One side wall of an impact crusher's lower case; the upper case swings open. Positions are x/height in mm; x runs rearward.
- Rotor: axis 345/1760, shaft 180 thick at the wall, lowered in complete. Its bearings stand outside, on a flange at 1500 to 1540.
- A bolted panel closes the way in: M20 at x 110 and 640, heights 1930, 2530, 2760, 2980. Rotor wedges come out through it, x 180 to 540, above 2020.
- Split: −960/2545, −690/2545, 100/3075, then level to 1610.
- Hinge pin: 60 mm, −1080/2470, 100 kN (80 mm cylinder at 200 bar).
- Gap window: x −315 to −110, heights 2030 to 2420; door fixings M20 −250/2495, M16 −295/2000.
- Rotor lock: M24, 722/1840.
- Liner bolts, M20: −620/2150, −480/2480, −250/2620, −70/2760, 0/2560, 740/2260, 900/2200, 900/2500, 740/2780, 900/2810, 1180/2900, −620/1800, −30/1800, −30/1600, 790/1790, 770/1600.
- Conveyor skirts below: top 1088.
- Welded between the two side walls: front wall, outer face −1110/2520, −980/2520, −980/2390, −765/2160, −765/1200; rear wall, outer face 1085/1095, 1085/1803, 986/1939; feed plate, 40 thick, top face 914/1936 to 1586/2424.
- 80 a year.

The rotor comes in from above with its bearings on, so the wall must be open from the split down to the shaft. The opening is 470 mm wide down to 2020, which also frees the way for the wedges. The panel's bolts sit 30 mm outside its edges. Below that, a slot of 190 mm leaves 5 mm round the shaft. The wall doesn't carry the shaft; the bearings outside do.

The plate is 30 mm S355, thermally cut, with the hinge hole bored. That thickness gives the M20 threads 1.5 diameters, so the panel needs no nuts inside the case. The sixteen liner holes are 22 mm clearance holes, because those bolts come from outside and screw into the liners.

At the hinge the plate ends in an eye 140 mm wide. Beside the hole, 100,000 / (2 × 40 × 30) = 42 MPa.

The foot reaches down to 1095, 7 mm above the skirts, so only stone under 7 mm can escape sideways.

The model, in CadQuery:

```python
"""Lower case side."""

import math
import cadquery as cq


def polar(radius, angle, centre=(0, 0)):
    return (centre[0] + radius * math.cos(math.radians(angle)), centre[1] + radius * math.sin(math.radians(angle)))


def grid(us, vs):
    return [(u, v) for u in us for v in vs]


M16 = 16
M20 = 20
M24 = 24
FREE_M20 = 22
ROTOR = (345, 1760)
CASE_T = 30
CASE_FOOT, SPLIT_LOW, SPLIT_HIGH = 1095, 2545, 3075
SPLIT = [(-690, SPLIT_LOW, 100), (100, SPLIT_HIGH, 100)]
CASE_HINGE, HINGE_PIN_D = (-1080, 2470), 60
PIN_PLAY = 0.2
FRONT_LINER_BOLTS = [(-620, 2150), (-480, 2480), (-250, 2620), (-70, 2760), (0, 2560)]
REAR_LINER_BOLTS = [(740, 2260), (900, 2200), (900, 2500), (740, 2780), (900, 2810), (1180, 2900)]
CORNER_LINER_BOLTS, REAR_FOOT_LINER_BOLTS = [(-620, 1800), (-30, 1800), (-30, 1600)], [(790, 1790), (770, 1600)]  # all above the base flange
SIDE_LINER_BOLTS = FRONT_LINER_BOLTS + REAR_LINER_BOLTS + CORNER_LINER_BOLTS + REAR_FOOT_LINER_BOLTS
PANEL_BOLTS = grid((110, 640), (1930, 2530, 2760, 2980))
GAP_DOG = (-250, 2495)
GAP_OPENING = (-315, -110, 2030, 2420, 25)
GAP_DOOR_SCREW = (-295, 2000)
LOWER_CASE_SIDE_OUTLINE = [(-780, CASE_FOOT), (1100, CASE_FOOT), (1100, 1880), (1610, 2330), (1610, SPLIT_HIGH), (610, SPLIT_HIGH), (610, 2020, 30), (440, 2020), (440, 1665, 94),
    (250, 1665, 94), (250, 2020), (140, 2020, 30), (140, SPLIT_HIGH), *SPLIT[::-1], (-960, SPLIT_LOW), (-1000, 2540), (-1150, 2540, 69), (-1150, 2400, 69), (-1020, 2400), (-780, 2150)]
LOCK_R = 385
LOCK_ANGLE = 12
ROTOR_LOCK = polar(LOCK_R, LOCK_ANGLE, ROTOR)


def outline(corners):
    """A polygonal plate; a corner (u, v, radius) is rounded."""
    plate = (
        cq.Workplane("XZ", origin=(0, CASE_T / 2, 0))
        .polyline([corner[:2] for corner in corners])
        .close()
        .extrude(CASE_T)
    )
    for corner in corners:
        if len(corner) > 2:
            u, v, radius = corner
            plate = plate.edges(cq.selectors.NearestToPointSelector((u, 0, v))).fillet(radius)
    return plate


def rect(u0, u1, v0, v1, radius):
    return outline([(u0, v0, radius), (u1, v0, radius), (u1, v1, radius), (u0, v1, radius)])


result = (
    outline(LOWER_CASE_SIDE_OUTLINE)
    .cut(rect(*GAP_OPENING))
    .copyWorkplane(cq.Workplane("XZ", origin=(0, -CASE_T / 2, 0)))
    .pushPoints([CASE_HINGE]).hole(HINGE_PIN_D + PIN_PLAY)
    .pushPoints(SIDE_LINER_BOLTS).hole(FREE_M20)
    .pushPoints([*PANEL_BOLTS, GAP_DOG]).hole(M20)
    .pushPoints([GAP_DOOR_SCREW]).hole(M16)
    .pushPoints([ROTOR_LOCK]).hole(M24)
)
```
